- The piece joins a prosthetic hand's plastic wrist housing to the metal end plate of a forearm socket.
- Datum: middle of its lower face, which must lie flush with the housing's underside.
- An M4 bolt passes through the centre, head above (7 mm across flats), two nuts below. The upper nut clamps the piece and sits in a counterbore of the socket's end plate, 9 mm across and 3.5 mm deep; the lower nut goes behind that plate.
- The socket has two 3 mm m6 dowels at x ±10, y 0, standing 2 mm proud.
- The housing takes four countersunk 2.2 mm screws, heads 3.8 mm across, from below at x ±16, y ±5.
- Room between the housing's walls: 43 x 18 mm, up to 4 mm high.
- Worst loads: 5 N m of bending, which pulls the bolt with 455 N, and 1.8 N m of twist about the bolt.
- Needed: 20 a year. Worn daily under a glove.

The bolt's clamping force has to stay between metal faces, because plastic would creep and let it loosen. I cut the plate from 2.5 mm aluminium 6061-T6 by laser, then drill it in a jig.

It measures 39 x 17 mm with 2 mm corners, which leaves room for all four screws. The bolt pulls in the middle and the screws hold at 16 mm. Half the load, 228 N, acts 12.5 mm from the head's edge. The bolt's hole leaves a section of 12.7 x 2.5 mm, and there that makes about 215 MPa, against a yield of about 275.

The twist puts 1.8 / 0.020 = 90 N on each dowel. Their holes are reamed to 3 mm, so the hand doesn't rock on the socket. The bolt's hole is 4.3 mm, because the dowels do the locating. The screw holes are countersunk so that the heads lie 0.2 mm below the face and the plate can seat flat.

The part in OpenSCAD (millimetres):

```openscad
// Foot plate. Clamped between the bolt's head and the upper nut, metal on metal, it spreads the hand's bending and twist into the housing

$fn = 96;

LEAD_IN = 0.4;
CAP_SCREW = [2.2, 8, 3.8, 0.8];  // countersunk
TAPPING_CLEAR = 2.6;
CAP_SCREW_SINK = 0.2;
COUNTERSINK = (CAP_SCREW[2] - TAPPING_CLEAR) / 2 + CAP_SCREW_SINK;
FOOT_W = 39;
FOOT_D = 17;
FOOT_T = 2.5;
FOOT_CORNER = 2;
STUD_CLEAR = 4.3;
DOWEL_D = 3;
DOWEL_PITCH = 20;
FOOT_SCREWS = [for (x = [-16, 16], y = [-5, 5]) [x, y]];
eps = 0.1;

// The room of a hole that starts at a face, with a chamfered mouth.
module hole(d, depth, lead_in = LEAD_IN) {
    r = d / 2;
    rotate_extrude()
        polygon([
            [0, -eps],
            [r + lead_in + eps, -eps],
            [r, lead_in],
            [r, depth + eps],
            [0, depth + eps]
        ]);
}

difference() {
    linear_extrude(FOOT_T)
        offset(r = FOOT_CORNER)
            square([FOOT_W - 2 * FOOT_CORNER, FOOT_D - 2 * FOOT_CORNER], center = true);

    translate([0, 0, FOOT_T])
        rotate([180, 0, 0])
            hole(STUD_CLEAR, FOOT_T, 0.2);

    for (side = [-1, 1])
        translate([side * DOWEL_PITCH / 2, 0, 0])
            hole(DOWEL_D, FOOT_T);

    for (at = FOOT_SCREWS)
        translate(at)
            hole(TAPPING_CLEAR, FOOT_T, COUNTERSINK);
}
```
